- Base of a guarded foot switch that lies loose on a workshop floor.
- Datum: the surface on which the pedal unit stands, at its middle. The unit's base is 208 x 136 mm, with four M4 threads, 9 mm deep, from below on a 150 x 80 mm pattern.
- A folded steel cover, 3 mm thick, 260 mm wide outside and 148 mm deep, comes down over the pedals. Its two side walls end at +32 and join this part there.
- The switch's own 7 mm cable lies around it and must not be able to slip underneath, where it could be pinched.
- Pedal force 25 N; people will also step on it with full weight.
- Wet boots, sparks and grinding dust. 300 a year.

The cable decides the underside: it must lie flat on the floor, with no feet or screw heads to leave a gap. So the four holes are countersunk from below. The countersinks take 2.2 mm of the 3 mm sheet, and a person's weight goes straight through to the ground.

It is mild steel S235, laser-cut and folded twice into a shallow tray, 260 mm wide and 148 mm deep. Its sides rise to +32 and meet the cover's walls edge to edge. The weld seam thus lies on a straight wall, away from the bends and off the floor.

The inside bend radius is 9 mm. The flat between the bends is still 236 mm wide, so the 208 mm pedal unit sits fully on it.

The holes are 4.5 mm on the 150 x 80 mm pattern. The tray's front and back stay open, for the foot and for the cable.

The model, in build123d:

```python
"""Guard floor."""

from build123d import *

CLEARANCE = {3: 3.4, 4: 4.5, 5: 5.5, 6: 6.6, 8: 9, 10: 11}  # ISO 273 holes for screws
SHIELD_W = 260
SHIELD_D = 148
SHIELD_T = 3
SHIELD_R = 9
SHIELD_SEAM = 32
PEDAL_SCREWS = (150, 80)
PEDAL_SCREW = 4
PEDAL_SCREW_HEAD = 8.96


def mirrored(half):
    """An outline from its left or right half."""
    return [*half, *[(-x, y) for x, y in reversed(half)]]


def folded(outside, thickness, radius):
    """The section of a sheet whose outside runs anticlockwise through these corners."""
    points = [Vector(p) for p in outside]
    normals = [Vector(0, 0, 1).cross(b - a).normalized() for a, b in zip(points, points[1:])]
    pairs = zip([normals[0], *normals], [*normals, normals[-1]])
    inside = [p + (a + b) * (thickness / (1 + a.dot(b))) for p, (a, b) in zip(points, pairs)]
    with BuildSketch() as section:
        Polygon(*points, *reversed(inside), align=None)
        for corners, r in ((points, radius + thickness), (inside, radius)):
            fillet([section.vertices().sort_by_distance(p)[0] for p in corners[1:-1]], r)
    return section.sketch


FLOOR_SECTION = mirrored([(-SHIELD_W / 2, SHIELD_SEAM), (-SHIELD_W / 2, -SHIELD_T)])

with BuildPart() as floor:
    with BuildSketch(Plane.XZ):
        add(folded(FLOOR_SECTION, SHIELD_T, SHIELD_R))
    extrude(amount=SHIELD_D / 2, both=True)
    with Locations(Pos(0, 0, -SHIELD_T) * Rot(180, 0, 0)), GridLocations(*PEDAL_SCREWS, 2, 2):
        CounterSinkHole(CLEARANCE[PEDAL_SCREW] / 2, PEDAL_SCREW_HEAD / 2, counter_sink_angle=90)

result = floor.part
```
